Two lifting straps turn from level to upright over a pair of pulleys at the top of a hoist. One fixed axle carries both pulleys between two parallel beams.

Measured from the middle between the beams:
- the beams' inner faces lie at ±150 mm; each beam has a sleeved hole for an M12 × 80 screw from outside, and is 60 mm thick;
- the pulleys are centred at ±110 mm, each 66 mm wide over its two ball bearings;
- the pulleys must not wander along the axle;
- the welded beams vary, so the axle must allow for shims at its ends.

Each pulley presses with 2.1 kN in normal lifting, and with 5.9 kN if the hoist motor delivers its peak torque. The air is damp and carries acid silage dust. 150 a year.

The axle stands still and is bent between the beams. Each pulley acts 40 mm from a beam, so at peak the moment is 5,900 × 40 = 236 N m, constant between the pulleys.

I choose 25 mm, which suits 6005 bearings. The weakest place is the circlip groove at 23.9 mm: 176 MPa at peak and 63 MPa in normal lifting, against about 210 MPa yield for 304. A 20 mm axle with its 19 mm groove would reach 350 MPa.

Stainless bar needs no coating, so it can be ground through to h6 for the bearings. Four circlip grooves hold the pulleys endwise. The axle is 295 mm long and leaves 2.5 mm at each end for shims. Both ends are tapped M12, 24 mm deep; the screws take up 17.5 mm of that.

The model, in FreeCAD:

```python
"""Roller axle."""

import FreeCAD as App
import Part
from FreeCAD import Vector

SIDES = (-1, 1)

PITCH = {3: 0.5, 4: 0.7, 5: 0.8, 6: 1, 8: 1.25, 10: 1.5, 12: 1.75, 16: 2, 20: 2.5}
LEAD_IN = 1


def tapped_end(bar, z, way, d, depth):
    """A blind tapped hole in the end of a bar, with the drill's run-on."""
    pitch = PITCH[d]
    end, inward = Vector(0, 0, z), Vector(0, 0, -way)
    thread = Part.makeCylinder(d / 2, depth, end, inward)
    drill = Part.makeCylinder((d - pitch) / 2, depth + 3 * pitch, end, inward)
    return bar.cut(thread).cut(drill)


def spun(profile):
    """A turned piece from its (radius, z) corners."""
    points = [Vector(r, 0, z) for r, z in profile]
    face = Part.Face(Part.makePolygon(points + points[:1]))
    return face.revolve(Vector(0, 0, 0), Vector(0, 0, 1), 360)


CIRCLIPS = {16: (1, 15.2), 20: (1.2, 19), 25: (1.2, 23.9)}  # DIN 471 by shaft: thickness, groove
CIRCLIP_PLAY = 0.1  # its groove is so much wider


def cut_circlip_grooves(bar, shaft, places):
    t, groove = CIRCLIPS[shaft]
    for point, way in places:
        bar = bar.cut(make_ring(groove, 2 * shaft, t + CIRCLIP_PLAY, point, way))
    return bar


def make_ring(bore, outside, height, point, way):
    """A washer or a spacer."""
    ring = Part.makeCylinder(outside / 2, height, point, way)
    return ring.cut(Part.makeCylinder(bore / 2, height, point, way))


def rod(d, low, high, lead=LEAD_IN):
    """Corners of a plain shaft with both lead-ins."""
    return [(0, low), (d / 2 - lead, low), (d / 2, low + lead), (d / 2, high - lead), (d / 2 - lead, high), (0, high)]


BEAM = (60, 70, 3)
BEAM_Y = 180
BEAM_IN = BEAM_Y - BEAM[0] / 2
ROLLER_HALF = 33
ROLLER_AXLE = 25
ROLLER_SHIM = 2.5
STRAP_Y = 110
ROLLER_END, ROLLER_TAP = BEAM_IN - ROLLER_SHIM, 24
ROLLER_CLIPS = [(Vector(0, 0, s * (STRAP_Y + k * (ROLLER_HALF + 0.05))), Vector(0, 0, s * k)) for k in SIDES for s in SIDES]  # the inner two, the outer two

axle = spun(rod(ROLLER_AXLE, -ROLLER_END, ROLLER_END))
axle = cut_circlip_grooves(axle, ROLLER_AXLE, ROLLER_CLIPS)
for s in SIDES:
    axle = tapped_end(axle, s * ROLLER_END, s, 12, ROLLER_TAP)

result = axle
Part.show(result)
```
